At the body's end of a solenoid coil, a ring has to lead flux from the outer can to the core in the middle. The same ring earths the can. Datum: its face toward the winding, z toward the valve body, y up from the coil's axis.

The can's seat is 42.2 across and ends toward the winding at a shoulder with a 41.4 bore. Four lugs of the can are staked over the ring's other face. The core is 22.0 across and the coil must slide off it. A hexagon on the core stands at z = 4.2, and an O-ring 22 x 1.5 has to be squeezed between it and this ring.

The earth blade comes down from above. Its tail is 0.8 thick, lies at z = 0 to 0.8, is 3.08 wide, and ends at y = 16.5. It has a nick 0.6 deep in each edge at y = 19. The contact must last for the coil's life. The armature's iron section is 204 mm². 60,000 a year.

The tightest place for the flux is the inner rim. With a 22.2 bore and 3 mm of thickness it offers π x 22.2 x 3 = 209 mm², just over the armature's 204; at 2 mm it would be 139 and choke the magnet. Three millimetres also leave 1.2 to the hexagon, which squeezes the O-ring by 20%.

It is stamped from DC01 steel and zinc plated. The outside is 42.08, so it slips into the can with 0.06 mm a side. The can's four lugs then hold it against the shoulder, and that contact earths the can.

A notch 3.08 wide receives the blade's tail and stops at y = 16.5, which leaves a 5.4 mm web to the bore. Two punch marks, 3 mm across and 0.6 deep, drive the notch's flanks over the tail and into its nicks. That holds the blade and presses metal on metal for the earth, without a screw or solder.

The part in build123d (millimetres):

```python
"""Earth washer. The flux washer at the body's end. The flanks of its notch are staked over the earth terminal's tail and into its nicks.
Here z = 0 is the face toward the valve body, and z runs toward the winding: the reverse of the brief's datum."""

from build123d import *

BODY_L = 65
AXIS_Z = 23.5
FLANGE_T = 4.2
CAN_L = 53
CAN_RIM = 0.4
CAN_SEAT = 42.2
STAKE_D = 3
STAKE_T = 0.3
FLUX_D, FLUX_T, COIL_BORE = CAN_SEAT - 0.12, 3, 22.2
COIL_SEAL_GAP = 1.2
FLUX_AT = [FLANGE_T + COIL_SEAL_GAP, CAN_L - CAN_RIM - FLUX_T]
PLUG_AT = 17
DECK_Z = 63
DECK_H = DECK_Z - AXIS_Z
BLADE_W = 6.3
BLADE_T = 0.8
BLADE_R = 1
BLADE_OFFSET = 9
EARTH_H = 13
TAIL_SLOT = 3
TAIL_R = 0.5
ROOT_END = 3.6
TAIL_W = TAIL_SLOT + 0.08
EARTH_END = 16.5
NICK_UP = 19
GASKET_T = 1.5
GASKET_SQUEEZE = 0.3
PLUG_Z = DECK_Z + GASKET_T - GASKET_SQUEEZE
UP = (Align.CENTER, Align.CENTER, Align.MIN)
FOOT = (Align.CENTER, Align.MIN)
CUT = Mode.SUBTRACT


def rod(d, start, end, mode=Mode.ADD):
    """A cylinder on the z axis."""
    with Locations((0, 0, start)):
        Cylinder(d / 2, end - start, align=UP, mode=mode)


def make_ring(d, hole, length):
    with BuildPart() as ring:
        rod(d, 0, length)
        Hole(hole / 2)
    return ring.part


def earth_outline():
    """With the deck at y = 0. The tail passes through the can's slot into the earth washer."""
    x, nick = TAIL_W / 2, NICK_UP - DECK_H
    half = [(x, EARTH_END - DECK_H, TAIL_R), (x, nick - 1), (x - 0.6, nick, TAIL_R), (x, nick + 1), (x, -ROOT_END, TAIL_R),
            (BLADE_W / 2, -ROOT_END, TAIL_R), (BLADE_W / 2, EARTH_H, BLADE_R)]
    return half + [(-u, *rest) for u, *rest in reversed(half)]


def make_terminal(outline):
    """A flat blank from its (x, y, radius) corners."""
    with BuildPart() as terminal:
        with BuildSketch() as blank:
            Polygon(*[corner[:2] for corner in outline], align=None)
            for x, y, radius in (corner for corner in outline if len(corner) == 3):
                fillet(blank.vertices().sort_by_distance((x, y, 0))[0], radius)
        extrude(amount=BLADE_T / 2, both=True)
    return terminal.part


def along(x):
    """On the spool's axis, with z toward the B end and y up."""
    return Plane.YZ.shift_origin((0, 0, AXIS_Z)).offset(x).location


def outward(at):
    """On the solenoid's axis, with z away from the body and y up."""
    return along(-BODY_L / 2 - at) * Rot(0, 180, 0)


PLUG_X = -BODY_L / 2 - PLUG_AT
COIL, DECK, PLUG = (Pos(PLUG_X, 0, z) for z in (AXIS_Z, DECK_Z, PLUG_Z))
EARTH_BLADE = DECK * Plane.YZ.offset(BLADE_OFFSET).location
staked = True

with BuildPart() as washer:
    add(make_ring(FLUX_D, COIL_BORE, FLUX_T))
    with BuildSketch():
        with Locations((0, EARTH_END)):
            RectangleRounded(TAIL_W, FLUX_D, TAIL_R, align=FOOT)
    extrude(amount=FLUX_T, mode=CUT)
    if staked:
        with Locations((0, NICK_UP)), GridLocations(TAIL_W, 0, 2, 1):
            rod(STAKE_D / 2, 0, FLUX_T)
            rod(STAKE_D, 0, 2 * STAKE_T, CUT)
        add(outward(FLUX_AT[0]).inverse() * EARTH_BLADE * make_terminal(earth_outline()), mode=CUT)

result = washer.part
```
